We need the foot that joins a robot's neck to its shoulders. The shoulder bar is a 40 x 40 mm square tube lying across the body. Take the middle of its top face as datum, x along the bar, y rearward. The bar has four M4 threads at (±57, ±10).

The neck is a steel tube, 90 mm outside and 86 inside, welded upright on the foot and centred on the datum. It carries the head, about 3 kg, centred 250 mm up, through stops of 1.4 m/s2. Cables for the face and loudspeakers climb behind the bar and must get into the neck tube through a grommet that needs a 20 mm hole. 150 a year, indoors.

The load is small: 3 kg x 1.4 m/s2 x 0.25 m is about 1 N m. What shapes the foot is a round tube that is wider than the bar under it.

I cut it from 4 mm S235, which welds well to the tube. A disc of 98 mm leaves a 4 mm ledge round the tube for the weld. Two ears, 40 mm wide like the bar, make it 130 mm long and carry the screws outside the tube, where a key reaches them. The holes are 4.5 mm, plain.

The cables have only the gap between the bar's rear face at y 20 and the tube's bore at y 43. The 20 mm hole sits at y 31 and fits with about 1 mm to the bar and 2 to the bore. The foot is painted white with the neck.

The part in CadQuery (millimetres):

```python
"""Neck foot."""

import cadquery as cq

CLEAR = {3: 3.4, 4: 4.5, 5: 5.5, 6: 6.6, 8: 9}  # clearance holes by thread
PLATE_T = 4
NECK_D = 90
NECK_T = PLATE_T
NECK_SCREWS = (114, 20)
NECK_LOOM_Y = 31
GROMMET_HOLE = 20
MAST = 40


bar = (
    cq.Workplane("XY")
    .box(NECK_SCREWS[0] + 16, MAST, NECK_T, centered=(True, True, False))
    .edges("|Z")
    .fillet(8)
)

result = (
    cq.Workplane("XY")
    .circle(NECK_D / 2 + 4)
    .extrude(NECK_T)
    .union(bar)
    .faces(">Z")
    .workplane(origin=(0, 0, 0))
    .rarray(*NECK_SCREWS, 2, 2)
    .hole(CLEAR[4])
    .pushPoints([(0, NECK_LOOM_Y)])
    .hole(GROMMET_HOLE)
)
```
